On a dispensing machine, a polished steel pole stands at the back of the table beside the hoses. Design the base that holds it there.
- The pole is 23.81 mm in diameter and weighs 3 kg. It passes through the table and a frame tube below, which take the tipping load.
- Nothing supports its lower end, so the base must carry its weight and another 20 N hung on it.
- The pole must come out, and its height must adjust, without marking it.
- Measured from the pole's axis, the table has M5 threads at x 19, y −10 and +10.
- Epoxy and solvent may drip on it.
- 120 a year.

Holding about 50 N without marking a polished bar calls for a clamp, not a set screw. It is a 54 × 36 × 20 mm block of 6061, milled and anodised.

The through bore is 23.85 mm, only 0.04 mm over the pole, so the jaws close almost at once and grip all round. A 5 mm slit runs from the bore out through the far end from the table screws. One M5 screw crosses it at x −20. It passes freely through one jaw and threads into the other.

The two table screws stay on the solid side, so tightening them doesn't disturb the grip. All three heads sit in 5.5 mm counterbores, below the surface. The walls beside the bore are 6 mm thick.

CAD program (CadQuery, mm):

```python
"""Pole base. A slit clamp."""

import cadquery as cq

POLE_HOLE = 24
POLE_BASE = (54, 36, 20)
POLE_CLAMP_X = -20
POLE_SLIT, POLE_BOLTS = 5, [(19, -10), (19, 10)]
CLEARANCE = {3: 3.4, 4: 4.5, 5: 5.5, 6: 6.6, 8: 9}  # ISO 273, medium
COUNTERBORE = {3: 6.5, 4: 8, 5: 9.5, 6: 11}
POLE_SOCKET = 23.85

length, width, height = POLE_BASE
clamp_depth = (width - POLE_SLIT) / 2
clamp_spot = (POLE_CLAMP_X, height / 2)

# Block with the pole socket and the counterbored bolt holes
base = (
    cq.Workplane("XY")
    .box(length, width, height, centered=(True, True, False))
    .edges("|Z")
    .fillet(2)
    .faces(">Z")
    .workplane(origin=(0, 0, height))
    .hole(POLE_SOCKET)
    .faces(">Z")
    .workplane(origin=(0, 0, height))
    .pushPoints(POLE_BOLTS)
    .cboreHole(CLEARANCE[5], COUNTERBORE[5], 5.5)
)

# Clamp screw: clearance in front of the slit, thread at its major diameter behind it
base = (
    base.copyWorkplane(cq.Workplane("XZ", origin=(0, -width / 2, 0)))
    .pushPoints([clamp_spot])
    .cboreHole(CLEARANCE[5], COUNTERBORE[5], 5.5, depth=clamp_depth)
)
thread = (
    cq.Workplane("XZ", origin=(0, width / 2, 0))
    .pushPoints([clamp_spot])
    .circle(5 / 2)
    .extrude(clamp_depth)
)

# Slit from the socket out through the clamp end
slit = (
    cq.Workplane("XY")
    .center(POLE_CLAMP_X, 0)
    .slot2D(POLE_HOLE + POLE_SLIT, POLE_SLIT)
    .extrude(height)
)

result = base.cut(thread).cut(slit)
```
